An air cylinder on top of a fixed bridge pushes a yoke below it down by 25 mm, and its short rod doesn't reach that far. This part makes up the distance. With the yoke raised, count upward from its top face: the bridge lies from 5 to 20 mm and has an 11 mm hole on the cylinder's axis, and the rod's end face is at 15.5 mm. The rod is 8 mm thick with an M4 thread in its end. An M4 screw comes up through the yoke on the same axis and draws everything together. The cylinder pushes with 121 N. One goes into each of 60 machines a year.

A plain sleeve round the M4 screw does the job: 15.5 mm long, with a 4.5 mm bore for the screw. The screw clamps yoke, sleeve and rod into one stiff link, so the sleeve needs no thread of its own.

The outside is 9 mm. That covers the rod's 8 mm end face and leaves 1 mm all round in the bridge's hole, through which the sleeve travels on every stroke. The outer edges are chamfered 0.3 mm.

The screw presses on the sleeve far harder than the cylinder does: an M4 of class 8.8, fully tightened, clamps with about 4 kN. On the 34 mm² where the sleeve meets the rod's face, that is about 120 MPa, and the cylinder's 121 N adds at most 3.5 MPa. C45 yields at 340 MPa or more, so strength is no question. It is turned from C45 bar, where both ends come out square to the bore, then tumbled and blackened.

The part in FreeCAD (millimetres):

```python
"""Clamp spacer."""

import FreeCAD as App
import Part
from FreeCAD import Vector


def pair(offset, middle=0):
    return middle - offset, middle + offset


TABLE_Z = (793, 805)
TABLE = TABLE_Z[1]
CYLINDER_16 = dict(bore=16, stroke=25, side=29, long=60, pitch=18, thread=4, rod=8, out=4.5, end=4)
UPRIGHT = ((122, 137), (345, 415), (TABLE, 1008))
BRIDGE = (pair(UPRIGHT[0][1]), (217, UPRIGHT[1][1]), (UPRIGHT[2][1], UPRIGHT[2][1] + 15))
YOKE = (pair(70), (221, 246), (991, 1003))
CLAMP_SPACER = BRIDGE[2][1] - CYLINDER_16["out"] - YOKE[2][1]
CLEARANCE = {3: 3.4, 4: 4.5, 5: 5.5, 6: 6.6, 8: 9}
outside = CYLINDER_16["rod"] + 1
bore = CLEARANCE[4]
length = CLAMP_SPACER

ring = Part.makeCylinder(outside / 2, length)
ring = ring.makeChamfer(0.3, [e for e in ring.Edges if isinstance(e.Curve, Part.Circle)])
ring = ring.cut(Part.makeCylinder(bore / 2, length + 2, Vector(0, 0, -1)))

result = ring
Part.show(result)
```
